This side wall of a blower scroll carries the motor and its 160 mm wheel. Both come out through it together, unscrewed from outside. From the wheel's axis: x away from the outlet, y up, z inletward from mid-width.
- Motor: 170 mm flange on the outside, z -52; 161.5 mm spigot; four M4 screws on a 175 mm circle, the first at 75°.
- Scroll wall: edge at z -49, outside R106 about (11.5, 4.5) from 203° to 90°, R121 about (13.5, -10.5) to 0°, R134.5 about (0, -12.5) to -90°, then y -147 to x -105. Rivets, 2.4 mm: z -45.5, at 188, 152, 96, 56, 13, -8, -45, -79° and x -37.
- Outlet: roof's top y -44, edge z -51; 3.2 mm rivet at (-92, -95.5).
Load: under 35 N, 0.56 N m; first sway above 58 Hz. Show the flow direction. Room air; 20,000 yearly.

One opening has to pass the 160 mm wheel and centre the 161.5 mm spigot. At 162 mm it leaves 1 mm round the wheel and 0.25 mm round the spigot.

The plate is pressed from 1 mm galvanised DX51D. An M4 thread cut in that would have 1 / 0.7 = 1.4 turns, and the inside is out of reach. Four 5.5 mm holes therefore take pressed-in nuts.

Torque asks little: 0.56 / (4 × 0.0875) = 1.6 N a screw. Stiffness matters more, so the edge turns into a 10 mm rim, with a bead 1 mm deep running 7 mm inside it. The bead stops short of the screw hole at 165°, which would cut into it.

The rim laps the scroll wall and ends at 203°. A 1.1 mm slit there (1.2 mm along y) frees it from the flat cheek, which runs on to y -43 and so covers the edge of the outlet's roof. Rivet holes are 2.6 mm in the rim and 3.4 mm in the cheek. A pressed arrow, 35 mm long, points to the outlet.

The part in build123d (millimetres):

```python
"""Motor plate. Its outer face is z = 0, which lies at z -52 from the scroll's mid-width; x and y count from the wheel's axis."""

from math import cos, radians, sin, tan
from build123d import *

AXIS_BACK, AXIS_HIGH = 108, 160.5
SHEET, THICK_SHEET = 1, 1.5
FRONT, TOP, BACK, BOTTOM = -95.5, 111.5, 135.5, -148
SCROLL_R = (107, 122, 135.5)
SCROLL_C = ((FRONT + SCROLL_R[0], TOP - SCROLL_R[0]), (BACK - SCROLL_R[1], TOP - SCROLL_R[1]), (BACK - SCROLL_R[2], BOTTOM + SCROLL_R[2]))
RIM_H, RIM_R, RIM_START = 10, 3, 202.8  # the rim runs right up to the tongue
RIM_RELIEF = 1.2  # a slit between the rim's end and the cheek
BEAD_IN, BEAD_R, BEAD_DEEP, BEAD_START, BEAD_END = 7, 3.5, 1, 158, -86
ARROW_TIP, ARROW_L, ARROW_W, ARROW_HEAD, ARROW_DEEP = (-63.5, -103.5), 35, 11.5, 12, 0.7
GUARD_PCD = 175
GUARD_ANGLE = 75
WHEEL_DOOR_D = 162
MOTOR_SCREWS = 4
NUT_HOLE = 5.5
CHEEK_TOP = -43
SEAM_IN = 6.5
RIM_HOLE, DUCT_HOLE = 2.6, 3.4  # in the outer sheets: the widest that ISO 15979 rivets fill
SEAM_ANGLES, SEAM_FLOOR_X = (188, 152, 96, 56, 13, -8, -45, -79), -37  # the same rivets on both rims
FLANGE_H = 130
TAB_R = 1.5
TAB_RIVET_BACK = 16
DUCT_END = THICK_SHEET + TAB_R - AXIS_BACK


def polar(r, angle, centre=(0, 0)):
    return centre[0] + r * cos(radians(angle)), centre[1] + r * sin(radians(angle))


MOUNT_ANGLES = [GUARD_ANGLE + k * 360 / MOTOR_SCREWS for k in range(MOTOR_SCREWS)]
NUT_HOLES = [polar(GUARD_PCD / 2, a) for a in MOUNT_ANGLES]
CHEEK_HOLE = (TAB_RIVET_BACK - AXIS_BACK, FLANGE_H / 2 - AXIS_HIGH)


def on_scroll(angle, inset=0):
    """The point of the scroll whose outward normal has this angle."""
    k = 0 if angle > 90 else 1 if angle > 0 else 2
    return polar(SCROLL_R[k] - inset, angle, SCROLL_C[k])


SEAM = [(on_scroll(a), a) for a in SEAM_ANGLES] + [((SEAM_FLOOR_X, BOTTOM), -90)]


def cheek_edge():
    """From the rim's root down its relief, and over the outlet's roof."""
    x, y = on_scroll(RIM_START, RIM_R)
    return [(x, y), (x, y - RIM_RELIEF), (x - (y - RIM_RELIEF - CHEEK_TOP) / tan(radians(RIM_START)), CHEEK_TOP), (DUCT_END, CHEEK_TOP)]


def spiral(inset, start, end_x):
    """Three widening arcs, clockwise from the angle start, then the outlet's floor as far as end_x."""
    with BuildLine(mode=Mode.PRIVATE) as path:
        arcs = [CenterArc(c, r - inset, a, b - a) for c, r, a, b in zip(SCROLL_C, SCROLL_R, (start, 90, 0), (90, 0, -90))]
        Line(arcs[0] @ 1, arcs[1] @ 0)
        Line(arcs[1] @ 1, arcs[2] @ 0)
        Line(arcs[2] @ 1, (end_x, BOTTOM + inset))
    return path.wire()


def across(angle, inset):
    """A section plane through the scroll's edge: x outward, y along the axis."""
    return Plane(on_scroll(angle, inset), x_dir=polar(1, angle), z_dir=polar(1, angle - 90))


def side_pressing():
    """What both side plates share: rim, stiffening bead and flow arrow. The outer face is z = 0."""
    edge, bead = spiral(RIM_R, RIM_START, DUCT_END), spiral(BEAD_IN, BEAD_START, BEAD_END)
    half_arrow = [(ARROW_HEAD, ARROW_HEAD), (ARROW_HEAD, ARROW_W / 2), (ARROW_L, ARROW_W / 2)]
    with BuildPart() as plate:
        with BuildSketch():
            with BuildLine():
                add(edge)
                Polyline(*cheek_edge(), (DUCT_END, BOTTOM + RIM_R))
            make_face()
        extrude(amount=SHEET, dir=(0, 0, -1))
        for radius, mode in ((BEAD_R + SHEET, Mode.ADD), (BEAD_R, Mode.SUBTRACT)):
            with BuildSketch(across(BEAD_START, BEAD_IN)):
                with Locations((0, BEAD_R - BEAD_DEEP)):
                    Circle(radius)
            sweep(path=bead, mode=mode)
            for end, way in ((on_scroll(BEAD_START, BEAD_IN), BEAD_START), ((BEAD_END, BOTTOM + BEAD_IN), 90)):
                with Locations((*end, BEAD_R - BEAD_DEEP)):
                    Sphere(radius, arc_size3=180, rotation=(0, 0, way), align=None, mode=mode)
        split(bisect_by=Plane.XY, keep=Keep.BOTTOM)
        with BuildSketch(across(RIM_START, RIM_R)):
            for r, mode in ((RIM_R, Mode.ADD), (RIM_R - SHEET, Mode.SUBTRACT)):
                with Locations((0, -RIM_H)):
                    SlotCenterToCenter(2 * (RIM_H - RIM_R), 2 * r, rotation=90, mode=mode)
            Rectangle(RIM_H, RIM_H, align=(Align.MIN, Align.MAX), mode=Mode.INTERSECT)
        sweep(path=edge)
        for z, mode in ((-SHEET, Mode.ADD), (0, Mode.SUBTRACT)):
            with BuildSketch(Plane((*ARROW_TIP, z))):
                Polygon((0, 0), *[(x, -y) for x, y in half_arrow], *half_arrow[::-1], align=None)
                if z:
                    offset(amount=SHEET * tan(radians(22.5)), kind=Kind.INTERSECTION)
            extrude(amount=-ARROW_DEEP, taper=45, mode=mode)
    return plate.part


def seam_places(z):
    """On the outside of a rim, z pointing outward."""
    return [Plane((*at, z), x_dir=(0, 0, 1), z_dir=polar(1, a)).location for at, a in SEAM]


def pierced_side(holes, diameter):
    pressing = side_pressing()
    with BuildPart() as plate:
        add(pressing)
        with Locations(*holes):
            Hole(diameter / 2)
        with Locations(*seam_places(-SEAM_IN)):
            Hole(RIM_HOLE / 2, 2 * SHEET)
        with Locations(CHEEK_HOLE):
            Hole(DUCT_HOLE / 2)
    return plate.part


side = mirror(pierced_side(NUT_HOLES, NUT_HOLE), Plane.XY)
with BuildPart() as plate:
    add(side)
    Hole(WHEEL_DOOR_D / 2)

result = plate.part
```
